Each phase of a transformer has a 24-turn, 231 V coil, split by an air duct. This part is the second half, wound on over the duct.

- Turns: 12, continuing the first half without a joint.
- Current: 455 A, and 637 A in peaks; 7.6 kA for 2 s in a fault.
- It is wound on an oval sleeve: two half circles of radius 108.5 about centres 120 apart, joined by straight sides. On one end the sleeve has a flat, 4 below the crown.
- A lead bar 50 wide is welded to the last turn and must lie flat at that end.
- Outside, the winding may reach a radius of 118.
- The coil is 480 high. At least 15 at each end is kept for insulation and sealing.
- 900 a year.

Twelve turns at 455 A within less than 10 mm of build suggest foil, one turn to a layer. I wind copper foil 440 x 0.5 with film between the turns. Foil fills the height in every turn, so the current can spread evenly and axial fault forces stay small.

The section is 220 mm²: 2.1 A/mm² at full load and 2.9 in peaks. A fault puts 35 A/mm² through it and warms it by about 17 K in 2 s.

Twelve turns with their film build up 7.5, to a radius of 116. The foil's height of 440 leaves 20 at each end for insulation.

The pack keeps the sleeve's flat. At the outside, a flat 4 below the crown is close to 58 wide, so the 50 mm bar lies on it fully.

CAD program (build123d, mm):

```python
"""Outer LV winding."""

from build123d import *

OVAL = 60
LV_R = 90
LV_PACK = 7.5
LV_DUCT = 10
FOIL_H = 440
DUCT_SHEET = 0.5  # on both faces of the duct
LV_FLAT, FLAT_BLEND = 4, 10  # the mandrel's flat under the lead bars
DUCT_R = LV_R + LV_PACK + DUCT_SHEET + LV_DUCT / 2
OUTER_PACK_R = DUCT_R + LV_DUCT / 2 + DUCT_SHEET


def oval(r, flat=None):
    """A coil's outline, with a flat at y = flat on the LV side."""
    with BuildSketch() as outline:
        SlotCenterToCenter(2 * OVAL, 2 * r, rotation=90)
        if flat:
            with Locations((0, flat)):
                Rectangle(2 * r, r, align=(Align.CENTER, Align.MIN), mode=Mode.SUBTRACT)
            fillet(outline.vertices().group_by(Axis.Y)[-1], FLAT_BLEND)
    return outline.sketch


def pack_section(r, build=LV_PACK):
    with BuildSketch() as section:
        add(oval(r + build, OVAL + r + build - LV_FLAT))
        add(oval(r, OVAL + r - LV_FLAT), mode=Mode.SUBTRACT)
    return section.sketch


with BuildPart() as part:
    extrude(pack_section(OUTER_PACK_R), FOIL_H / 2, both=True)

result = part.part
```
